- Push rod of a welding-gun actuator, moving 150 mm plus 2 mm at each end, where rubber in the stops gives up to 1 mm more.
- Datum: the outer end face. The inner end bears on a collar at 217.75 mm.
- Outside: the gun's clevis screws in with an M12 x 1.25 stud up to 20 mm long and grips 19 mm flats, 8 mm long.
- Guide and seals are for a 25 mm rod. With the rod in, the scraper's lip is 15.7 mm and the guide bush 33.5 to 53.5 mm from the datum.
- Inside: a screw's 15.02 mm stud enters 19 mm deep, with a 5 mm cross pin 8 mm from the inner end.
- 13 kN push and 12.9 N m of torque.
- Weld spatter and water at the outer end; moving mass should be low.
- 400 a year.

Seals and spatter decide the surface, and 13 kN the core. The rod is 42CrMo4, turned, skin hardened, ground, and hard chromed outside only, so that thread, seat and pin hole keep their sizes.

Most of the inside is drilled to 14.5 mm, 170 mm deep from the inner end, which removes 0.22 kg. The ring left has 323 mm² and sees 40 MPa; the flats round the clevis thread see the most, 53 MPa. Metal stays solid between this bore and the clevis thread, so water cannot pass through.

The outer end steps down to 22 mm for the flats. Full diameter returns at 12 mm, ahead of the scraper even at the inner stop. The 15 mm seat is ground in one holding with the outside, so the screw runs true. At full reach, with the stop's rubber squeezed, the bush ends 206.5 mm from the datum, and the pin hole begins at 207.25 mm, just clear by 0.75 mm.

CAD program (build123d, mm):

```python
"""Rod."""

import math
from build123d import *

EDGE = 0.5
SLIP = 0.04
PITCH = {2.5: 0.45, 3: 0.5, 4: 0.7, 6: 1, 8: 1.25}
THREAD_PITCH = 1.25
NUT_AT = -14
SET_AT = NUT_AT + 135 * THREAD_PITCH  # the middle of the screw's thread, as a place along the actuator, with the rod drawn in
SCREW_END = 29
STUD_D = 15
STUD_END = 48
ROD_D, ROD_TIP, ROD_END_D, ROD_FLATS, ROD_FLAT_L = 25, -92, 22, 19, 8
ROD_THREAD, ROD_THREAD_PITCH, ROD_THREAD_L, ROD_THREAD_DRILL = 12, 1.25, 20, 24  # takes the gun's M12 x 1.25 clevis
COLLAR_AT = SET_AT - SCREW_END
PIN_D = 5
PIN_BACK = 8
ROD_L, ROD_SEAT_L = COLLAR_AT - ROD_TIP, STUD_END - SCREW_END + 3
ROD_HOLLOW_D, ROD_HOLLOW_DEEP = 14.5, 170
CHROME = 0.02
ROD_R = (ROD_D - SLIP) / 2 - CHROME
ROD_OUTSIDE = [(ROD_END_D / 2 - EDGE, 0), (ROD_END_D / 2, EDGE), (ROD_END_D / 2, 9), (ROD_R, 12), (ROD_R, ROD_L - 0.3), (ROD_R - 0.3, ROD_L)]
ROD_SEAT = [(STUD_D / 2, ROD_L - ROD_SEAT_L), (STUD_D / 2, ROD_L - EDGE), (STUD_D / 2 + EDGE, ROD_L)]
UP = (Align.CENTER, Align.CENTER, Align.MIN)


def outline(points):
    """A face through (x, y) or (x, y, corner radius)."""
    points = [p for p, q in zip(points, [points[-1], *points]) if p[:2] != q[:2]]
    with BuildSketch() as sketch:
        area = sum(p[0] * q[1] - p[1] * q[0] for p, q in zip(points, [*points[1:], points[0]]))
        Polygon(*[p[:2] for p in (points if area > 0 else points[::-1])], align=None)
        for x, y, radius in [p for p in points if len(p) == 3]:
            fillet(sketch.vertices().sort_by_distance((x, y, 0))[0], radius)
    return sketch.sketch


def section(points):
    """A closed half section, to be revolved about z."""
    return Plane.XZ * outline(points)


def filled(points):
    """A half section that is closed along the axis."""
    return section([(0, points[0][1]), *points, (0, points[-1][1])])


def drilled(d, depth, point=140):
    """A drilled hole, from z = 0 down to depth, with the drill's point below."""
    tip = d / 2 / math.tan(math.radians(point / 2))
    return Solid.revolve(section([(0, 0), (d / 2, 0), (d / 2, -depth), (0, -depth - tip)]).face(), 360, Axis.Z)


def tapped(d, thread, depth, pitch=None, point=140):
    """A blind tapped hole from z = 0 down: the thread at its major diameter, the core drilled to depth."""
    return drilled(d - (pitch or PITCH[d]), depth, point) + Solid.make_cylinder(d / 2, thread, Plane.XY.offset(-thread))


def facing(origin, way):
    """The place of a hole or a screw whose head looks along way."""
    return Plane(origin=origin, z_dir=way).location


def pin_hole(z):
    """The cross pin's hole, along y."""
    return Solid.make_cylinder(PIN_D / 2, 2 * ROD_D, Plane((0, -ROD_D, z), z_dir=(0, 1, 0)))


with BuildPart() as rod:
    revolve(filled(ROD_OUTSIDE), Axis.Z)
    with Locations(*[(side * (ROD_FLATS + ROD_D) / 2, 0, 0) for side in (-1, 1)]):
        Box(ROD_D, ROD_D, ROD_FLAT_L, align=UP, mode=Mode.SUBTRACT)
    with Locations(facing((0, 0, 0), (0, 0, -1))):
        add(tapped(ROD_THREAD, ROD_THREAD_L, ROD_THREAD_DRILL, ROD_THREAD_PITCH), mode=Mode.SUBTRACT)
    with Locations((0, 0, ROD_L)):
        add(drilled(ROD_HOLLOW_D, ROD_HOLLOW_DEEP), mode=Mode.SUBTRACT)
    revolve(filled(ROD_SEAT), Axis.Z, mode=Mode.SUBTRACT)
    add(pin_hole(ROD_L - PIN_BACK), mode=Mode.SUBTRACT)

result = rod.part
```
